Loose cables must cross a running toothed belt inside a robot. Design what keeps them apart.

- Datum: the robot's middle at axle height; x outward, y along the belt, z up.
- Belt: x from 66 to 75 mm. Between y = -34 and 48 its top is at most 12 mm high.
- Two nylon posts, 8 mm across, end at z = 19.5 mm, at (82, 42) and (82, -28), with pilot holes for 2.9 mm tapping screws.
- Thin leads rise from the hull's side at about x = 83, near y = 0 and y = 24, and cross inward at y = 0 and y = 22.
- A thicker motor lead runs along y at x = 58, just under the part, and needs holding near y = 8 and y = 36.
- A circuit board lies lower down, its top at z = 2.6 mm. It reaches out to x = 62 between y = -39.5 and -1, and its leads are plugged in after the part is on.
- A belt roller, over its whole adjustment, reaches up to z = 25 mm and in to y = 49.5; a clutch starts at y = -48.
- The same part serves both sides of the robot, turned half a turn. 200 a year.

A flat plate on the two posts is enough: it lies at least 7 mm above the belt, and the leads are tied down to it. It is cut from 1.5 mm aluminium sheet, with no bends and no tool.

It runs from y = -34 to 48 and so ends short of both roller and clutch. Two lugs reach out to x = 86.5 over the posts, with 3.4 mm holes. Between them the outer edge draws back to x = 78, which leaves the rising leads a free way up.

Pairs of 4 x 2 mm slots lie at x = 69, either side of y = 0 and y = 22, so a cable tie can loop round each crossing lead. Two single slots at x = 61, near the inner edge, let ties hold the motor lead below. The inner edge steps back to x = 63 from y = -12 to -34, which leaves the circuit board's end open from above there. Every slot is on each copy, so one part number serves left and right.

The part in FreeCAD (millimetres):

```python
"""Belt guard. x and y count from the brief's datum; z = 0 is the plate's underside, which lies on the posts at 19.5 mm."""

import math
import FreeCAD as App
import Part
from FreeCAD import Vector

THREADS = {3: (0.5, 2.5, 3.4), 4: (0.7, 3.3, 4.5), 5: (0.8, 4.2, 5.5), 6: (1, 5, 6.6)}
M3_CLEAR = THREADS[3][2]
SHEET_T = 1.5
GUARD_HOLES = [(82, 42), (82, -28)]
GUARD = [(56, -12, 3), (63, -12, 1), (63, -34, 3), (86.5, -34, 3), (86.5, -22, 3), (78, -22, 1), (78, 36, 1), (86.5, 36, 3), (86.5, 48, 3), (56, 48, 3)]
GUARD_SLOTS = [(69, y + s * 3, 4, 2) for y in (0, 22) for s in (1, -1)] + [(61, y, 2, 4) for y in (8, 36, 66)]  # the one at y = 66 lies beyond the plate's end and cuts nothing


def rect(w, h, r, x, y):
    """Corners of a rectangle about (x, y), each with its radius."""
    return [(x + a * w / 2, y + b * h / 2, r) for a, b in ((-1, -1), (1, -1), (1, 1), (-1, 1))]


def figure(corners):
    """A face through square corners (u, v, radius)."""
    points = [Vector(u, v, 0) for u, v, radius in corners]
    arcs = []
    for i, (u, v, radius) in enumerate(corners):
        p = points[i]
        back = (points[i - 1] - p).normalize() * radius
        ahead = (points[(i + 1) % len(points)] - p).normalize() * radius
        middle = p + (back + ahead) * (1 - math.sqrt(0.5))
        arcs.append((p + back, middle, p + ahead))
    edges = []
    for i, arc in enumerate(arcs):
        edges.append(Part.Arc(*arc).toShape())
        edges.append(Part.LineSegment(arc[2], arcs[(i + 1) % len(arcs)][0]).toShape())
    return Part.Face(Part.Wire(edges))


def prism(corners, start, end):
    face = figure(corners)
    face.translate(Vector(0, 0, start))
    return face.extrude(Vector(0, 0, end - start))


def holes(spots, d, start, end):
    return [Part.makeCylinder(d / 2, end - start, Vector(x, y, start)) for x, y in spots]


corners = GUARD
thickness = SHEET_T
spots = GUARD_HOLES
d = M3_CLEAR
windows = [rect(w, h, 0.8, x, y) for x, y, w, h in GUARD_SLOTS]

part = prism(corners, 0, thickness)
for hole in holes(spots, d, 0, thickness):
    part = part.cut(hole)
for window in windows:
    part = part.cut(prism(window, 0, thickness))

result = part
Part.show(result)
```
